A server cabinet's welded frame has a post at each corner. This one serves front right and, turned round, rear left. Sizes run inward from the side face, back from the front face and up from the floor.

- Stands on the sill at 85, ends at 1991. Covers the sill's end, 2 inward, down to 36.
- Side beams, 100 high, start 42 back at heights 36, 963.5 and 1891. Their 2 mm webs run forward to 18 back.
- A side cover's edge, 14 deep, enters the side 19 back.
- Header joins 28 inward.
- M5 nuts: hinges 15 inward at 377, 455, 1609, 1687; row brackets 10 inward at 551, 1513; earth 38.5 inward, 23 back, at 1860.
- Door tongue, 17 wide, reaching 21: enters pointing down from a pivot 28 inward at 1070, then turns outward, 1.6 behind the front face.
- Gear starts 58 inward.
- Snap-in plugs for 10 mm holes: front face, 15 inward at 214, 1010, 1855. Holes of 3 mm beside the doorway: 28 inward, 14 back, at 1902, 1956.
- Load 7.4 kN down. Indoors. 60,000 a year.

Two metres of constant section, 60,000 times a year, suits punched and roll-formed coil. I take 1.5 mm S235, the most that fits ahead of the door's tongue, and coat it with the welded frame.

The front face is 28 wide. The section then steps back to 23, which sets the earth terminal behind the door, and widens to 50, clear of the gear. Its back wall lies at 42, against the beams, and stops 2 short of the side for their webs. The side stays open from 18 to 42 for the cover's edge. The outer lip runs on down to 36 to hide the sill's end.

The notch, 11.5 wide and 35.5 high, clears the downward tongue by 3 mm. Turned outward, 9.5 mm of the tongue lies behind the wall. The notched section keeps about 184 mm²: 7400 / 184 = 40 MPa on average.

Holes of 11 mm in the back wall let a punch reach the hinge, bracket and earth nuts to press them in.

The model, in OpenSCAD:

```openscad
// Right post.

$fn = 96;

WIDTH = 600;
HEIGHT = 1991;
T = 1.5;
BASE_Z = 36;
DECK_Z = 85;
BEAM_T = 2;
POST_W = 28;
POST_LIP = 18;
REBATE_D = 23;
POST_IN = 50;
POST_D = 42;
SIDE = WIDTH / 2;
POST_HOLE_X = 285;
PLUG_Z = [214, 1010, 1855];
JAMB_HOLES = [[14, 1902], [14, 1956]];
BAYING_X = 290;
BAYING_DZ = 481;
EARTH_X = 261.5;
EARTH_Z = 1860;
DOOR_Z = 1032;
HINGE_DZ = 616;
FRAME_SCREW_DZ = 39;
NOTCH_W = 11.5;
NOTCH_Z = [1046, 1081.5];

XZ = [90, 0, 0];
YZ = [90, 0, 90];
eps = 0.01;

// Arc of radius r in the right-angled corner p between points a and b.
function bend(a, p, b, r) =
    let (u = (a - p) / norm(a - p), v = (b - p) / norm(b - p), steps = $fn / 4)
    [for (i = [0 : steps])
        let (t = 90 * i / steps)
        p + r * (u * (1 - sin(t)) + v * (1 - cos(t)))];

function rounded(points, radii) = [
    for (i = [0 : len(points) - 1])
        each radii[i] == 0
            ? [points[i]]
            : bend(points[i - 1], points[i], points[i + 1], radii[i])
];

function reversed(points) = [for (i = [len(points) - 1 : -1 : 0]) points[i]];

module punch(plane, origin, diameter, places, deep = 3) {
    translate(origin)
        rotate(plane)
            for (p = places)
                translate(p)
                    cylinder(d = diameter, h = 2 * deep, center = true);
}

HINGE_NUTS = [
    for (z = [-HINGE_DZ, HINGE_DZ], dz = [-FRAME_SCREW_DZ, FRAME_SCREW_DZ])
        [POST_HOLE_X, DOOR_Z + z + dz]
];
BAYING_NUTS = [for (z = [-BAYING_DZ, BAYING_DZ]) [BAYING_X, DOOR_Z + z]];

nuts = [for (p = concat(HINGE_NUTS, BAYING_NUTS)) [p[0] - SIDE, p[1]]];
earth = [EARTH_X - SIDE, EARTH_Z];

face = [
    [-BEAM_T, POST_D],
    [-POST_IN, POST_D],
    [-POST_IN, REBATE_D],
    [-POST_W, REBATE_D],
    [-POST_W, 0],
    [0, 0],
    [0, POST_LIP]
];
back = [
    [-BEAM_T, POST_D - T],
    [T - POST_IN, POST_D - T],
    [T - POST_IN, REBATE_D + T],
    [T - POST_W, REBATE_D + T],
    [T - POST_W, T],
    [-T, T],
    [-T, POST_LIP]
];
// the bend at the rebate's inner corner turns the other way
face_radii = [0, 2 * T, 2 * T, T, 2 * T, 2 * T, 0];
back_radii = [0, T, T, 2 * T, T, T, 0];

module post() {
    translate([0, 0, DECK_Z])
        linear_extrude(HEIGHT - DECK_Z)
            polygon(concat(rounded(face, face_radii), reversed(rounded(back, back_radii))));
}

// the outer lip runs on down the sill's end
module lip() {
    translate([-T, 2 * T + 1, BASE_Z])
        cube([T, POST_LIP - (2 * T + 1), DECK_Z - BASE_Z + eps]);
}

// the door's cam enters here
module notch() {
    translate([-POST_W - eps, -eps, NOTCH_Z[0]])
        cube([NOTCH_W + eps, REBATE_D - 6 + eps, NOTCH_Z[1] - NOTCH_Z[0]]);
}

difference() {
    union() {
        post();
        lip();
    }
    punch(XZ, [0, 0, 0], 6.4, nuts); // M5 clinch nuts
    punch(XZ, [0, REBATE_D, 0], 6.4, [earth]);
    punch(XZ, [0, POST_D, 0], 11, concat(nuts, [earth])); // for the punch that presses them in
    punch(XZ, [0, 0, 0], 10, [for (z = PLUG_Z) [POST_HOLE_X - SIDE, z]]);
    punch(YZ, [-POST_W, 0, 0], 3, JAMB_HOLES);
    notch();
}
```
